Nine sample cups, 50 mm across, stand in boiling water in a laboratory analyzer, and this part is the front, floor and back of their bath. With the outside lower front left corner as datum, flat end plates close it at 0 and 290 mm, and a rim plate that hangs it from the deck lies on it at 121.2 mm height. The deck's opening is 134 mm from front to back. The cups stand in two rows, 35 and 95 mm from the front, at 33 mm height over heating elements. An M10 fitting passes the floor at 274 mm from the left and 35 mm from the front; a drain socket with a 20 mm mouth joins it at 268 and 97 mm. Water, cups and fittings weigh about 6 kg. Yearly need: 100.

The bath must stay tight at 100 °C for years, so it has as few seams as possible: one strip of 316, folded twice into a trough, leaves only the edges at the ends, rim and drain to weld.

It is 130 mm wide outside, 2 mm clear of the deck's opening on each side. Inside, 128.4 mm leaves about 9 mm between the cups and the walls. The sheet is 0.8 mm: the load is small, about 1 kPa of water at the floor, and thin sheet heats quickly. Bends have a 1.6 mm outside radius, so the end plates meet a nearly square section.

The floor has two laser-cut holes. One of 10.2 mm passes the M10 fitting, which seals on a washer. The other, 20 mm, matches the drain socket's mouth, so no ledge holds water back. The trough is passivated after welding.

The part in build123d (millimetres):

```python
"""Bath, drawn where it sits in the analyzer: its outside lower front left corner is at (594, 10, 105), x runs right, y to the rear and z up."""

from build123d import *

UP = (0, 0, 1)
DOWN = (0, 0, -1)
RIGHT = (1, 0, 0)
REAR = (0, 1, 0)
SEAL_GAP = 1.2
GREEN_Z = 221
WET_T = 4
WET_Z = GREEN_Z + WET_T
BARB_M = 10
BATH_X = (594, 884)
BATH_Y = (10, 140)
BATH_Z = 105
BATH_T = 0.8
RIM_Z = WET_Z + SEAL_GAP
BATH_OUTLET = (868, 45)
DRAIN_AT = (862, 107)
DRAIN_BORE = 18
HIGH = (Align.CENTER, Align.CENTER, Align.MAX)
FLIP = Rot(180, 0, 0)


def seat(point, way=UP, x=None):
    """A place whose z points along way."""
    return Location(Plane(origin=point, x_dir=x or (REAR if way[0] else RIGHT), z_dir=way))


def bore(seats, d, depth, lead_in=0):
    with Locations(*seats):
        Cylinder(d / 2, depth, align=HIGH, mode=Mode.SUBTRACT)
        if lead_in:
            Cone(d / 2, d / 2 + lead_in, lead_in, align=HIGH, mode=Mode.SUBTRACT)


def strip(plane, points, radius, t):
    """The section of a sheet that follows points, turning left by right angles of that outside radius."""
    ways = [(Vector(b) - Vector(a)).normalized() for a, b in zip(points, points[1:])]
    inward = [Vector(-w.Y, w.X) * t for w in ways]
    inner = [Vector(p) + sum(inward[max(k - 1, 0):k + 1], Vector()) for k, p in enumerate(points)]
    with BuildSketch(plane) as sketch:
        with BuildLine():
            FilletPolyline(*points, radius=radius)
            FilletPolyline(*inner, radius=radius - t)
            Line(points[0], inner[0])
            Line(points[-1], inner[-1])
        make_face()
    return sketch.sketch


DRAIN_PLACE = Pos(*DRAIN_AT, BATH_Z)

(x0, x1), (y0, y1) = BATH_X, BATH_Y
with BuildPart() as bath:
    extrude(strip(Plane.YZ.offset(x0), [(y0, RIM_Z), (y0, BATH_Z), (y1, BATH_Z), (y1, RIM_Z)], 2 * BATH_T, BATH_T), amount=x1 - x0, dir=RIGHT)
    bore([seat((*BATH_OUTLET, BATH_Z), DOWN)], BARB_M + 0.2, BATH_T)
    bore([DRAIN_PLACE * FLIP], DRAIN_BORE + 2, BATH_T)

result = bath.part
```
